The belly pan of a six-armed drone keeps light rain off its electronics yet lets air through; 100 a year. From the belly's centre (nose -y, z up), it is clamped between four leg sockets below and a frame plate 3.5 mm up by M3 screws at x ±61.8 and ±85.8, y ±68, with 75 N per leg on landing; 20 mm arms leave every 60 degrees from +x at z 18, past plate lobes 36 wide to radius 175; and the canopy's edge, at z 38, is a 282 x 248 oval with 46 mm lobes to radius 186. It also takes latches at (±120.5, -55) and (±117, 55), radio jacks at (±92, -35) with screws at (±81, -35 ±7), computer screws at (±20, -117), a lamp at (-60, -88), a cable at (-12, -84) with ties at x 12, 24 and 36, y -97, an M6 aerial at (104, -87, 18) and a 12 mm button at (0, 139, 10).

Ledges, bosses, louvres and side holes point in every direction, and 100 a year will not pay for a mould with slides. I print it in PA12 powder with 1.5 mm walls.

The wall stands 3 mm inside the canopy's oval and rises 3 mm past its edge, so water must climb a lip. A 2 mm ledge outside the wall carries a seal. Around each arm a lobe 40 mm wide reaches 177.5 mm, which clears the frame plate inside.

At each leg screw a 16 mm boss fills the 3.5 mm up to the plate, so the screws squeeze solid nylon and not a thin floor. Buttresses stiffen the wall over the legs. The button gets a 3 mm panel with a flat for its nut, and the latches get thicker pads. The aerial has the same panel, but there the hollowing alone would leave it 2.5 mm thick at the hole and 2.1 mm at one side of the nut, on a slope of 6 degrees, so the nut would bear on one edge. The wall there is therefore filled up inside, over a 17 mm circle, to a flat 3 mm behind the panel's outer face.

Four groups of three slots, 22 x 3.5 mm each, vent and drain the floor. Small lips under them scoop air in at the front and draw it out behind. Three bridges under the nose take the cable ties.

The part in FreeCAD (millimetres):

```python
"""Hull. z counts from the ground, so the belly's underside is at z 305."""

import math
import FreeCAD as App
import Part
from FreeCAD import Vector


def pos(x, y, z=0):
    return App.Placement(Vector(x, y, z), App.Rotation())


def rot(axis, angle):
    return App.Placement(Vector(0, 0, 0), App.Rotation(axis, angle))


def put(shape, place):
    return shape.transformed(place.toMatrix())


X, Y, Z = Vector(1, 0, 0), Vector(0, 1, 0), Vector(0, 0, 1)

ARM_BEARINGS = [0, 60, 120, 180, 240, 300]
ARM_Z = 323
ARM_D = 20
LAMP_STEM = 6
PLATE_T = 1.5
FRAME_GAP = 26
FLOOR_Z = ARM_Z - FRAME_GAP / 2  # top of the lower plate
M3_CLEAR = 3.4
BELLY_HOLE = 8
SEAM_Z = 343
DOME = [(SEAM_Z, -142, 140, 124), (377, -139, 138, 121), (403, -132, 136, 115), (420, -119, 135, 104),
        (431, -96, 134, 84), (437, -48, 133, 58), (442, 4, 132, 43), (452, 36, 131, 34),
        (465, 56, 130, 28), (478, 72, 129, 25), (483, 82, 124, 18)]  # waterlines: z, nose, tail, half width
NOSE_FULLNESS, TAIL_FULLNESS = 2.4, 2.1  # 2 is an ellipse
HOOD_TIP, HOOD_HALF, HOOD_CORNER = 186, 23, 9
LATCH_SPOTS = [(120.5, -55, -16), (117, 55, 20), (-117, 55, 160), (-120.5, -55, 196)]  # x, y, bearing of the pad
LATCH_LEAN = 5
LATCH_PAD_W = 24
LATCH_DROP = 6  # the lever's pivot below the seam
LATCH_SCREWS = [-7, -13]
BELLY_Z = 305
HULL_WALL, HULL_INSET = 1.5, 3
STUB_END, STUB_HALF, STUB_CORNER = 177.5, 20, 4
LIP_H, LEDGE_T = 3, 2
SEAL_T, SEAL_SQUEEZE = 4, 1.2  # firm closed-cell foam, modulus 0.3 MPa: it pulls each latch with about 45 N
LEDGE_Z = SEAM_Z - SEAL_T + SEAL_SQUEEZE
WHIP_SPOT = (104, -87, -35)
BUTTON_Y = 139
BUTTON_Z = 315
BUTTON_D = 12
PANEL_T = 3  # hull under the nuts of aerial (WHIP) and button
STATUS_LAMP = (-60, -88)
BELLY_GROMMET = (-12, -84)
VENT_SPOT, VENT_SLOT, VENT_PITCH, VENT_LIP = (31.5, 54.5), (22, 3.5), 7.5, 3  # four louvres of three slots in the belly
HANK_X = [36, 24, 12]
HANK_Y = -97
TIE_LUG_H = 4
SKID_X = 188
LEG_Y = 68
LEG_SPLAY = 16
SLEEVE_D = 30
SKID_Z = SLEEVE_D / 2
LEG_TOP_X = SKID_X - (BELLY_Z - SKID_Z) * math.tan(math.radians(LEG_SPLAY))
SOCKET_SCREWS = [-43, -19]
RADIO_X = 84
RADIO_Y = -35
RADIO_JACK = 8
RADIO_SCREWS = [(-3, -7), (-3, 7)]
JACK_HOLE = 7.2
COMPUTER_Y = -109
COMPUTER_SCREWS = [(-20, -8), (20, -8)]
ARMS = [rot(Z, a) * pos(0, 0, ARM_Z) for a in ARM_BEARINGS]
SIDES = [rot(Z, 0), rot(Z, 180)]
SOCKETS = [side * pos(LEG_TOP_X, y, BELLY_Z) for side in SIDES for y in (-LEG_Y, LEG_Y)]
LEG_POSTS = [tuple((socket * pos(x, 0)).Base)[:2] for socket in SOCKETS for x in SOCKET_SCREWS]
PADS = [pos(x, y) * rot(Z, a) for x, y, a in LATCH_SPOTS]
LATCHES = [pad * pos(0, 0, SEAM_Z) * rot(Y, 90 - LATCH_LEAN) * rot(Z, 180) * pos(-LATCH_DROP, 0) for pad in PADS]
WHIP = pos(WHIP_SPOT[0], WHIP_SPOT[1], ARM_Z) * rot(Z, WHIP_SPOT[2]) * rot(Y, 90)
BUTTON = pos(0, BUTTON_Y, BUTTON_Z) * rot(X, -90)
RADIOS = [pos(RADIO_X, RADIO_Y, FLOOR_Z), pos(-RADIO_X, RADIO_Y, FLOOR_Z) * rot(Z, 180)]
RADIO_BOLTS = [tuple((radio * pos(x, y)).Base)[:2] for radio in RADIOS for x, y in RADIO_SCREWS]
COMPUTER_BOLTS = [(x, COMPUTER_Y + y) for x, y in COMPUTER_SCREWS]
JACKS = [(way * (RADIO_X + RADIO_JACK), RADIO_Y) for way in (1, -1)]


def waterline(z, nose, tail, half):
    """The dome's outline at one height: full at the nose, slimmer at the tail."""
    points = []
    for turn in map(math.radians, range(90, 450, 15)):
        c, s = math.cos(turn), math.sin(turn)
        n = TAIL_FULLNESS if s > 0 else NOSE_FULLNESS
        r = (abs(c) ** n + abs(s) ** n) ** (-1 / n)
        points.append(Vector(half * r * c, (nose + tail) / 2 + (tail - nose) / 2 * r * s, z))
    curve = Part.BSplineCurve()
    curve.interpolate(Points=points, PeriodicFlag=True, Parameters=[float(i) for i in range(len(points) + 1)])
    curve.setOrigin(7)  # the curve's ends meet at -x, where an arm's lobe covers them
    return Part.Wire([curve.toShape()])


def lobe(length, width, corner, height):
    """A block with rounded corners that ends at x 0."""
    box = Part.makeBox(length, width, height, Vector(-length, -width / 2, 0))
    return box.makeFillet(corner, [e for e in box.Edges if e.BoundBox.ZLength > height / 2])


def plan(inset, end, half, corner, z, height):
    """The body from above: the dome's rim, set in, with a lobe for each arm."""
    _, nose, tail, width = DOME[0]
    dome = Part.Face(waterline(z, nose + inset, tail - inset, width - inset)).extrude(Vector(0, 0, height))
    arm = lobe(80, 2 * half, corner, height)
    return dome.multiFuse([put(arm, rot(Z, a) * pos(end, 0, z)) for a in ARM_BEARINGS]).removeSplitter()


def rim_plan(z, height):
    body = plan(0, HOOD_TIP, HOOD_HALF, HOOD_CORNER, z, height)
    latch_pad = lobe(20, LATCH_PAD_W, 4, height)
    return body.multiFuse([put(latch_pad, pad * pos(0, 0, z)) for pad in PADS]).removeSplitter()


def hull_plan(wall, z, height):
    return plan(HULL_INSET + wall, STUB_END - wall, STUB_HALF - wall, STUB_CORNER - wall, z, height)


height = SEAM_Z + LIP_H - BELLY_Z
hull = hull_plan(0, BELLY_Z, height)
hull = hull.makeChamfer(HULL_WALL, [e for e in hull.Edges if e.CenterOfMass.z < BELLY_Z + 0.01])

# pads under the latches
added = [put(Part.makeBox(21, 14, 10, Vector(-10.5, -7, -10)), latch * pos(-8, 0)) for latch in LATCHES]
added.append(rim_plan(LEDGE_Z - LEDGE_T, LEDGE_T))  # ledge for the seal
for socket in SOCKETS:  # buttresses over the legs
    added.append(put(Part.makeCone(15, 5, 24), socket * pos(-1, 0)))
for seat in (WHIP, BUTTON):
    added.append(put(Part.makeCylinder(9.8, 8, Vector(0, 0, -8)), seat))
hull = hull.multiFuse(added).removeSplitter()
hull = hull.cut(hull_plan(HULL_WALL, BELLY_Z + HULL_WALL, height))

# fills the aerial's panel up again, where the hollowing cuts into it
added = [put(Part.makeCylinder(8.5, PANEL_T / 2), WHIP * pos(0, 0, -PANEL_T))]
holes = []
boss_h = FLOOR_Z - PLATE_T - BELLY_Z
for x, y in LEG_POSTS:  # bosses between sockets and lower plate
    added.append(Part.makeCylinder(8, boss_h, Vector(x, y, BELLY_Z)))
    holes.append(Part.makeCylinder(M3_CLEAR / 2, 10, Vector(x, y, BELLY_Z - 5)))
for x, y in RADIO_BOLTS + COMPUTER_BOLTS:  # these units are unscrewed from outside
    added.append(Part.makeCylinder(4, boss_h, Vector(x, y, BELLY_Z)))
    holes.append(Part.makeCylinder(M3_CLEAR / 2, 10, Vector(x, y, BELLY_Z - 5)))
hull = hull.multiFuse(added).removeSplitter()

for arm in ARMS:
    holes.append(put(Part.makeCylinder(ARM_D / 2 + 0.4, 6, Vector(0, 0, -3)), arm * pos(STUB_END, 0) * rot(Y, 90)))
for seat, d in ((WHIP, 6), (BUTTON, BUTTON_D)):
    panel = seat * pos(0, 0, -PANEL_T)
    holes.append(put(Part.makeCylinder(d / 2 + 0.2, 4 * PANEL_T, Vector(0, 0, -2 * PANEL_T)), panel))
    holes.append(put(Part.makeCylinder(8.3, 4, Vector(0, 0, -4)), panel))  # flat for the nut
for latch in LATCHES:
    for x in LATCH_SCREWS:
        holes.append(put(Part.makeCylinder(0.9, 10, Vector(0, 0, -10)), latch * pos(x, 0)))
belly_holes = [(spot, JACK_HOLE / 2) for spot in JACKS]
belly_holes += [(STATUS_LAMP, LAMP_STEM / 2 + 0.1), (BELLY_GROMMET, BELLY_HOLE / 2)]
for (x, y), r in belly_holes:
    holes.append(Part.makeCylinder(r, HULL_WALL, Vector(x, y, BELLY_Z)))

added = []
slot_l, slot_w = VENT_SLOT
for side in SIDES:  # the front louvres scoop air in and the rear ones draw it out; all drain the floor and vent the barometer
    for x in (-VENT_SPOT[0], VENT_SPOT[0]):
        for y in (-VENT_PITCH, 0, VENT_PITCH):
            vent = side * pos(x, VENT_SPOT[1] + y, BELLY_Z)
            holes.append(put(Part.makeBox(slot_l, slot_w, HULL_WALL, Vector(-slot_l / 2, -slot_w / 2, 0)), vent))
            added.append(put(Part.makeBox(slot_l, HULL_WALL, VENT_LIP,
                                          Vector(-slot_l / 2, -slot_w / 2 - HULL_WALL, -VENT_LIP)), vent))
hull = hull.cut(holes)

for x in HANK_X:  # bridges for cable ties
    lug = Part.makeBox(4, 9, TIE_LUG_H, Vector(x - 2, HANK_Y - 4.5, BELLY_Z - TIE_LUG_H))
    gap = Part.makeBox(4, 4, TIE_LUG_H / 2, Vector(x - 2, HANK_Y - 2, BELLY_Z - TIE_LUG_H / 2))
    added.append(lug.cut(gap))
hull = hull.multiFuse(added).removeSplitter()

result = hull
Part.show(result)
```
